Three stays tie together the two side plates of a 5 t hand chain hoist and carry its sheet covers. From the middle of the body, the plates' inner faces lie at 26 mm on either side, and the plates are 6 mm thick with 13 mm holes; on the gear side follows a 2.5 mm cover with 13 mm holes, which the stays must locate, and on the wheel side a 1 mm cover, a 55.5 mm sleeve of 13 mm bore and a 1.5 mm cover whose outer face is at 90 mm. An M12 lock nut 14.4 mm high, tightened to 30 N·m, closes each end, and the stay must keep its place in the wheel-side plate while the nuts are off; 9,000 a year are needed, for work in rain and dust.

Two shoulders on a 16 mm body, 52 mm apart, set the distance between the plates, so each nut clamps its plate and covers against solid steel. The stay is turned from C45 bar and zinc plated.

The two ends differ. On the wheel side a 13.05 mm seat is pressed into the 13 mm hole, so the stay remains there when the hoist is opened. On the gear side a 12.95 mm spigot slides through the plate and into the cover, and locates both. It stops 0.3 mm short of the cover's outer face; otherwise the nut would seat on the spigot and leave the cover loose.

The nuts pull with about 30 / (0.2 × 0.012) = 12.5 kN. The weakest section is the 9.6 mm thread relief beside the spigot, with 12,500 / 72 = 173 MPa. Both threaded ends reach 17 mm past the covers, 2.6 mm more than the nut's height.

The part in CadQuery (millimetres):

```python
"""Stay."""

import cadquery as cq

PRESS = 0.05
INSIDE, PLATE_T = 26, 6
OUTSIDE = INSIDE + PLATE_T
STAY_D, STAY_THREAD, STAY_HOLE = 16, 12, 13  # nuts tightened to 30 N m, on bare metal
GEAR_COVER_T = 2.5
WHEEL_COVER_Z = -90


def stepped(start, *steps):
    """The outline (r, z) of a shaft from its steps (diameter, end), with chamfered ends."""
    outline = []
    for diameter, end in steps:
        outline += [(diameter / 2, start), (diameter / 2, end)]
        start = end
    (r0, z0), *middle, (r1, z1) = outline
    return [(r0 - 0.6, z0), (r0, z0 + 0.6), *middle, (r1, z1 - 0.6), (r1 - 0.6, z1)]


SPIGOT_END = OUTSIDE + GEAR_COVER_T - 0.3
STAY = stepped(WHEEL_COVER_Z - 17, (STAY_THREAD, 0.2 - OUTSIDE), (STAY_HOLE + PRESS, -INSIDE), (STAY_D, INSIDE), (STAY_HOLE - 0.05, SPIGOT_END),
               (9.6, SPIGOT_END + 3), (STAY_THREAD, OUTSIDE + GEAR_COVER_T + 17))

result = (
    cq.Workplane("XZ")
    .polyline([(0, STAY[0][1]), *STAY, (0, STAY[-1][1])])
    .close()
    .revolve(360, (0, 0, 0), (0, 1, 0))
)
```
